A magnet rotor has to be balanced without drilling its core. Put a piece at each end of the core that gives us places to add correction weight, and that also backs up the ends of the magnets.

The shaft is steel, knurled to 36.08 mm. At the front its collar, 40 mm across, has its face 3.04 mm ahead of where the core must start, and your piece fills that gap. The rear piece goes on later, over knurl crests that the core has already passed. Core and magnets are flush at their ends within 0.1 mm; the magnets lie between 28.5 and 35.5 mm from the axis. The finished rotor is 72 mm across, and nothing may exceed that.

It turns at 3,000 r/min and may run 100 °C above room temperature. The pieces must not work loose or short-circuit the magnets. 24,000 a year.

Steel across core and magnet ends would lead flux past the air gap, so the ring is aluminium, 5052-H32, pierced and blanked from 3.04 mm sheet to fill the gap at the collar.

The 35.85 ±0.05 mm bore is 0.23 mm tight on the knurl. Aluminium outgrows the steel shaft by about 12 × 10⁻⁶ × 36 × 100 = 0.04 mm when hot, and even the loosest ring starts with 0.18 mm. The rest allows for the crests that the core has flattened on its way past the rear seat.

The outside is 70 mm. That covers the magnets' ends to within 0.5 mm of their outer edge and stays 1 mm inside the rotor's surface.

Eight 5 mm holes on a 53 mm circle take balancing putty. With one every 45 degrees, a correction at any angle can be split between two neighbours.

The part in CadQuery (millimetres):

```python
"""Balance ring."""

import cadquery as cq

POLES = 8
CORE_BORE = 36
CORE_HOLE_D = 5
RING_D, RING_T = 70, 3.04
RING_BORE = 35.85

result = (
    cq.Workplane("XY")
    .circle(RING_D / 2)
    .circle(RING_BORE / 2)
    .extrude(RING_T)
    .cut(
        cq.Workplane("XY")
        .polarArray((RING_D + CORE_BORE) / 4, 0, 360, POLES)
        .circle(CORE_HOLE_D / 2)
        .extrude(RING_T)
    )
)
```
